- Takes the heat of the motor drivers from the underside of a robot's main board into the still air inside the body.
- Heat: allow 3 W, about a tenth of the 35 W that the robot draws.
- Datum: the flat roof of the battery bay, on the centreline, level with the front pair of board posts. The roof ends 71 mm out on each side and 30.5 mm behind the datum.
- Board: underside 9 mm up, 188 mm wide, rear edge 43 mm behind the datum. A soft thermal pad 1.5 mm thick lies under it.
- Four posts, 6 mm across, pass up to the board: 24 mm each side at the datum, and 62 mm each side 23 mm behind it.
- Room: a wall stands 8.8 mm ahead; from 75 mm out it slants back, to 3.4 mm ahead at 92 mm out. The wheel covers begin 96 mm out.
- Yearly need: 200,000.

There is no fan, so what counts is area and a good path from the pad. The board squeezes the pad from 1.5 to 1 mm, which leaves 9 - 1 = 8 mm of height between the bay and the pad.

I use a 3 mm plate, 184 x 48 mm, with 25 fins below it, 5 mm tall, at 6 mm pitch. The fins stand on the bay's roof, which they overhang at the sides and the rear, and the board presses from above, so that the piece needs no screws of its own. A piece 7.5 mm tall would leave the pad a gap of just its own 1.5 mm: nothing would press, and any scatter would open the heat path. The squeeze of 0.5 mm is a third of the pad, so I ask the pad's designer for a very soft grade; a firm one would bow the board between its posts. Four 6.8 mm holes clear the board's posts, and fins that would meet a post are left out. The front corners are cut back along the slanting wall.

Plate and fins offer about 0.020 m². At 5 W/m²K, 3 W gives a rise of 3 / (5 × 0.020) = 30 K over the air inside. The channels are only some 3 mm wide and will do worse, so this needs a test, which should also show whether the pad stays pressed midway between the posts.

Die casting in A380 makes fins and holes in one shot. It asks for 2° of draft. The fins, still 2.8 mm thick at the root in the model, are stouter than casting needs: 2 mm would fill too, and leave wider channels. The surface stays bare.

The model, in build123d:

```python
"""Heat spreader. The front faces -y, z points up, and the brief's datum lies at (0, -98, 70)."""

from functools import cache
from build123d import *

DRAFT = 1
BOSS = 6
SIDES = (1, -1)  # left, right
BAY_Y0 = -104.4
SINK_Z, SINK_TOP = 70, 78  # 1 below the board, which squeezes the 1.5 thick pad
BOARD_X = 94
BOARD_Y1 = -55
BOARD_SCREWS = [(s * x, y) for x, y in ((24, -98), (62, -75)) for s in SIDES]


def rect(x0, x1, y0, y1, r=0):
    with BuildSketch() as s:
        with Locations(((x0 + x1) / 2, (y0 + y1) / 2)):
            RectangleRounded(abs(x1 - x0), abs(y1 - y0), r) if r else Rectangle(abs(x1 - x0), abs(y1 - y0))
    return s.sketch


def discs(d, *centres):
    with BuildSketch() as s:
        with Locations(*(centres or [(0, 0)])):
            Circle(d / 2)
    return s.sketch


def poly(points, r=0):
    area = sum(a[0] * b[1] - a[1] * b[0] for a, b in zip(points, points[1:] + points[:1]))
    with BuildSketch() as s:
        Polygon(*(points if area > 0 else points[::-1]), align=None)
        if r:
            fillet(s.vertices(), r)
    return s.sketch


def many(outlines):
    with BuildSketch() as s:
        for outline in outlines:
            add(outline)
    return s.sketch


def block(outline, a, b, lean=DRAFT, axis="z"):
    """An outline extruded from a to b along an axis: true to size at a, and drafted by lean toward b. Along x it is drawn in (y, z), along y in (x, z)."""
    plane = {"z": Plane.XY.offset(a), "x": Plane.YZ.offset(a), "y": Plane.XZ.offset(-a)}[axis]
    way = Vector(*[(axis == k) * (1 if b > a else -1) for k in "xyz"])
    solids = []
    for face in outline.faces():
        with BuildPart() as p:
            extrude(plane * face, abs(b - a), dir=way)
            if lean:
                draft([f for f in p.faces() if abs(f.normal_at().dot(way)) < 0.5], Plane(plane.origin, z_dir=way), lean)
        solids += p.part.solids()
    return Part(solids) if len(solids) > 1 else solids[0]


def pad(outline, a, b, lean=DRAFT, axis="z"):
    add(block(outline, a, b, lean, axis))


def pocket(outline, a, b, lean=DRAFT, axis="z"):
    add(block(outline, a, b, lean, axis), mode=Mode.SUBTRACT)


@cache
def make_heat_spreader():
    """Stands on its fins on the battery's bay, and spreads the drivers' heat into the air inside the body."""
    x, y0, y1, base = BOARD_X - 2, BAY_Y0 + 0.4, BOARD_Y1 - 1, SINK_TOP - 3
    outline = poly([(-x + 14, y0), (x - 14, y0), (x, y0 + 5), (x, y1), (-x, y1), (-x, y0 + 5)], 2)
    fins = [fx for fx in range(-90, 91, 6) if all(abs(fx - sx) > 5 for sx, _ in BOARD_SCREWS)]
    with BuildPart() as p:
        pad(outline, SINK_TOP, base, 2)
        pad(many(rect(fx - 1.4, fx + 1.4, y0 + (6 if abs(fx) > x - 16 else 1), y1 - 1, 1) for fx in fins), base, SINK_Z, 2)
        pocket(discs(BOSS + 0.8, *BOARD_SCREWS), SINK_TOP, base, 2)
    return p.part


result = make_heat_spreader()
```
